The treatment head of a robot hangs beside the arm's flange, not under it. Please design what carries it. Datum: the stick's axis on the flange's face; the flange axis is at x = 202.

- Flange: ISO 9409-1-50-4-M6, dowel at x = 227; a centring ring presses into your part.
- Below, on the stick's axis: smoke chamber, 20 pilot, three M4 on a 59 circle.
- Above: two 8 mm guide rods at (14, ±38), held by M4 screws from below; a circuit board on four M3 posts, centred at (−43, 0), 38 x 68 apart; a round shell, 176 outside and 171 inside, centred by three M4 heads within it.
- Below: a plastic tray covers the underside on six M3 screws and one M4 thumb screw; a hose block hangs by M4 at (97, −52) and (157, −52).
- Leads pass through in five 14 mm grommets.

All together weighs up to 5 kg. The stick's axis must stay true. 150 a year, white, touched by hands.

The load is small, 5 × 9.81 × 0.202 = 10 N m, but any bending tilts the stick. So stiffness leads, with little weight.

The part is milled from 6061 plate as a shallow tray turned upside down: a 6 mm top with a rim 3 thick that runs down to 22. Near the flange the rim makes it about six times as stiff as the bare top, and stress there is about 10 MPa.

The outline is two circles joined by straight sides: radius 88 under the shell, so the two run flush, and 58 round the flange.

Holes are made from above, and the outline and pocket from below. The 6 mm top gives M4 threads 1.5 diameters and M3 two. The guide rods stand in seats 8 across and 3 deep, which place them. Pilot bore and ring bore set the stick's distance from the flange. Outer edges are broken by 0.3 for hands.

The part in FreeCAD (millimetres):

```python
"""Head bracket. Carries the whole head. Its top lies on the tool flange, ISO 9409-1-50-4-M6."""

import math
import FreeCAD as App
import Part
from FreeCAD import Vector

CLEAR = {2: 2.4, 2.5: 2.9, 3: 3.4, 4: 4.5, 5: 5.5, 6: 6.6, 8: 9, 10: 11, 12: 13.5}  # clearance holes
SLIP = 0.04  # play of a pilot, off the shaft
PRESS = 0.02  # interference of a press fit
BREAK = 0.3  # on cut edges that a hand meets
HEAD_REACH = 202  # the flange's axis to the stick's
ISO_CIRCLE, ISO_SCREW, ISO_RECESS, ISO_DOWEL = 50, 6, 31.5, 6  # ISO 9409-1-50-4-M6
RING_SEAT = ISO_RECESS - SLIP - 3 * PRESS
HOSE_PITCH = 30
HEAD_R = 88
TAIL_R = 58
BRACKET, BRACKET_TOP, BRACKET_RIM = 22, 6, 3
TRAY_SCREWS = ((-74, 0), (20, 72), (20, -72), (172, 44), (172, -44), (HEAD_REACH + 44, 0))
SHELL_STOPS = 81.8
CHAMBER_CIRCLE = 59
CHAMBER_PILOT = 20
PROBE_ANGLE = 136
HOSE_PORTS = (112, 112 + HOSE_PITCH)
HOSE_BLOCK_AT = (sum(HOSE_PORTS) / 2, -52)
HOSE_BLOCK_SCREWS = ((-30, 0), (30, 0))
PUSH_ROD = 10
GUIDE_ROD = 8
GUIDES = ((14, 38), (14, -38))
GUIDE_SEATS = (3, 2)
HEAD_BOARD_AT = (-43, 0)
HEAD_BOARD_SCREWS = (19, 34)
RANGE_CIRCLE = 102
WIRE_HOLE, WIRE_HOLE_D, RANGE_LEADS = (66, 24), PUSH_ROD + 4, (158, 180, 202)
THUMB_AT = (72, -46)


def polar(radius, count, start=0):
    """Places on a bolt circle."""
    return [(radius * math.cos(a), radius * math.sin(a)) for a in (math.radians(start + k * 360 / count) for k in range(count))]


def corners(x, y):
    return [(sx * x, sy * y) for sy in (-1, 1) for sx in (-1, 1)]


def shifted(at, places):
    return [(at[0] + x, at[1] + y) for x, y in places]


def pear(inset=0):
    """The bracket's outline: round the head, and round the flange."""
    lean = math.degrees(math.asin((HEAD_R - TAIL_R) / HEAD_REACH))
    big, small = HEAD_R - inset, TAIL_R - inset
    (x, y), = polar(1, 1, 90 - lean)
    a = Vector(big * x, -big * y, 0)
    b = Vector(HEAD_REACH + small * x, -small * y, 0)
    c = Vector(HEAD_REACH + small * x, small * y, 0)
    d = Vector(big * x, big * y, 0)
    outline = [
        Part.LineSegment(a, b),
        Part.Arc(b, Vector(HEAD_REACH + small, 0, 0), c),
        Part.LineSegment(c, d),
        Part.Arc(d, Vector(-big, 0, 0), a),
    ]
    return Part.Face(Part.Wire([curve.toShape() for curve in outline]))


def head_board_screws():
    return shifted(HEAD_BOARD_AT, corners(*HEAD_BOARD_SCREWS))


def range_leads():
    return [polar(RANGE_CIRCLE / 2, 1, angle)[0] for angle in RANGE_LEADS]


def lead_holes():
    return [WIRE_HOLE] + range_leads() + polar(RANGE_CIRCLE / 2, 1, PROBE_ANGLE)


def bracket_holes():
    """Through holes by diameter, and tapped holes by size."""
    plain = {CLEAR[ISO_SCREW]: shifted((HEAD_REACH, 0), polar(ISO_CIRCLE / 2, 4, 45)), CLEAR[4]: chamber_screws() + list(GUIDES), WIRE_HOLE_D: lead_holes()}
    return plain, {3: head_board_screws() + list(TRAY_SCREWS), 4: [THUMB_AT] + shifted(HOSE_BLOCK_AT, HOSE_BLOCK_SCREWS) + polar(SHELL_STOPS, 3)}


def chamber_screws():
    return polar(CHAMBER_CIRCLE / 2, 3, 60)


def drill(shape, d, places, depth=BRACKET + 1):
    """Holes from the top face down."""
    return shape.cut([Part.makeCylinder(d / 2, depth + 1, Vector(x, y, -depth)) for x, y in places])


plain, threads = bracket_holes()
foot = Vector(0, 0, -BRACKET)
bracket = pear().translated(foot).extrude(Vector(0, 0, BRACKET))
bracket = bracket.makeChamfer(BREAK, [e for e in bracket.Edges if e.BoundBox.ZLength < 1])
bracket = bracket.cut(pear(BRACKET_RIM).translated(foot).extrude(Vector(0, 0, BRACKET - BRACKET_TOP)))
bracket = drill(bracket, RING_SEAT, [(HEAD_REACH, 0)])
bracket = drill(bracket, CHAMBER_PILOT, [(0, 0)])
bracket = drill(bracket, GUIDE_ROD, GUIDES, GUIDE_SEATS[0])
for d, places in (*plain.items(), *threads.items()):
    bracket = drill(bracket, d, places)
bracket = drill(bracket, ISO_DOWEL - PRESS, shifted((HEAD_REACH, 0), polar(ISO_CIRCLE / 2, 1)))

result = bracket
Part.show(result)
```
